Two of these hold a belt drive above a robot's carriage plate, one on each side of the pulley; 400 a year.

Datum: the plate's top, with x along the support, y outward from the drive and z up. The underside of the drive's housing is at z 58. The housing is held by M8 × 120 screws at x ±18, y 0, which enter from below and also clamp the housing to its flange. The plate has M8 threads at x ±25, y 32. A cover plate stands against the end at x 39, with M5 screws at y 0, z 26 and 49. On the second support, which is turned half round, the same cover meets the end at x −39.

The belt pulls with up to 1.8 kN along y, 93 mm above the plate. The drive should go on as a finished unit. Expect oil mist.

The belt's pull tries to tip the drive: 1.8 kN × 93 mm = 167 N m. That presses one support onto the plate and lifts the other. A solid block 78 × 26 × 58 takes the push in compression, and a 10 mm foot reaching out to y 43 takes the lift to the plate's screws.

The long housing screws pass up through the block. Their heads sit in counterbores 12 deep, 4 mm inside the underside, so the drive is bolted together on the bench and then set down flat. The foot's screws stay in reach from above.

Both ends get the two M5 threads, 10 deep. Each cheek uses only one end, but this makes one part fit both sides. Milled 6061-T6 suits a few hundred a year: the height and the screw holes come out square to the foot, with no weld to distort them.

The part in build123d (millimetres):

```python
"""Stand cheek."""

import itertools
from build123d import *

PITCH = {3: 0.5, 4: 0.7, 5: 0.8, 6: 1, 8: 1.25, 10: 1.5, 16: 2, 20: 2.5}
CLEARANCE = {3: 3.4, 4: 4.5, 5: 5.5, 6: 6.6, 8: 9, 10: 11, 16: 17.5, 20: 22}
COUNTERBORE = {4: 8, 5: 10, 6: 11, 8: 14, 10: 18}
GUIDES = {  # ISO 12090 profile rails and their blocks; sizes 25 and 30 have the long blocks
    20: dict(w=20, h=17.5, waist=14.4, pitch=60, screw=5, hole=6, head=9.5, sink=8.5, top=30, gap=4.6, wide=44, long=77.5, steel=50.5, along=36, across=32, deep=6),
    25: dict(w=23, h=22, waist=16.6, pitch=60, screw=6, hole=7, head=11, sink=9, top=40, gap=5.5, wide=48, long=104.6, steel=78.6, along=50, across=35, deep=8),
    30: dict(w=28, h=26, waist=20.5, pitch=80, screw=8, hole=9, head=14, sink=12, top=45, gap=6, wide=60, long=120.4, steel=93, along=60, across=40, deep=10)}
NARROW_BELT = 32
DECK = 750  # the traverse rails' seat
HOUSING_FLOOR = 12
HOUSING_ROOM = 14
HOUSING_SCREWS = (61, 18)
CARRIAGE_T = 20
CARRIAGE_Z = DECK + GUIDES[30]["top"] + CARRIAGE_T  # its top
CHEEK_L = 78
CHEEK_T = 26
CHEEK_FOOT = 30
CHEEK_FOOT_T = 10
CHEEK_SINK = 12
FRONT_SCREW_Z = (26, 49)
CROSS_BELT_Z = 908
TURNS = {"+X": (0, 90, 0), "-X": (0, -90, 0), "+Y": (-90, 0, 0), "-Y": (90, 0, 0), "+Z": (0, 0, 0), "-Z": (180, 0, 0)}
CUT = Mode.SUBTRACT


def both(size, about=0):
    return about - size, about + size


def facing(way, xs, ys, zs):
    """A grid of places whose z points that way. Holes go in against it, and a screw's head stands on it."""
    rows = [v if isinstance(v, (tuple, list)) else [v] for v in (xs, ys, zs)]
    return [Location(point, TURNS[way]) for point in itertools.product(*rows)]


def carried(base, places, out=0):
    """The places as the frame base carries them, moved out along their own z."""
    return [base * place * Pos(0, 0, out) for place in places]


def block(xs, ys, zs, mode=Mode.ADD):
    with Locations(Pos(*[(a + b) / 2 for a, b in (xs, ys, zs)])):
        Box(*[abs(b - a) for a, b in (xs, ys, zs)], mode=mode)


def drill(places, d, depth):
    with Locations(*places):
        Cylinder(d / 2, depth, align=(Align.CENTER, Align.CENTER, Align.MAX), mode=CUT)


def clear(places, size, depth, sink=0):
    """Clearance holes for screws of that size, counterbored as deep as sink."""
    drill(places, CLEARANCE[size], depth)
    if sink:
        drill(places, COUNTERBORE[size], sink)


def tap(places, size, depth):
    """Blind threads, with the core hole three pitches deeper."""
    drill(places, size, depth)
    drill(places, round(size - PITCH[size] + 0.01, 1), depth + 3 * PITCH[size])


def pocket(width):
    return width + HOUSING_ROOM


CHEEK_H = CROSS_BELT_Z - pocket(NARROW_BELT) / 2 - HOUSING_FLOOR - CARRIAGE_Z
CHEEK_HOLES = facing("+Z", both(25), CHEEK_T / 2 + CHEEK_FOOT - 11, 0)

with BuildPart() as cheek:
    block(both(CHEEK_L / 2), both(CHEEK_T / 2), (0, CHEEK_H))
    block(both(CHEEK_L / 2), (0, CHEEK_T / 2 + CHEEK_FOOT), (0, CHEEK_FOOT_T))
    clear(facing("-Z", both(HOUSING_SCREWS[1]), 0, 0), 8, CHEEK_H, CHEEK_SINK)
    clear(carried(Pos(), CHEEK_HOLES, CHEEK_FOOT_T), 8, CHEEK_FOOT_T)
    tap(facing("+X", CHEEK_L / 2, 0, FRONT_SCREW_Z) + facing("-X", -CHEEK_L / 2, 0, FRONT_SCREW_Z), 5, 10)

result = cheek.part
```
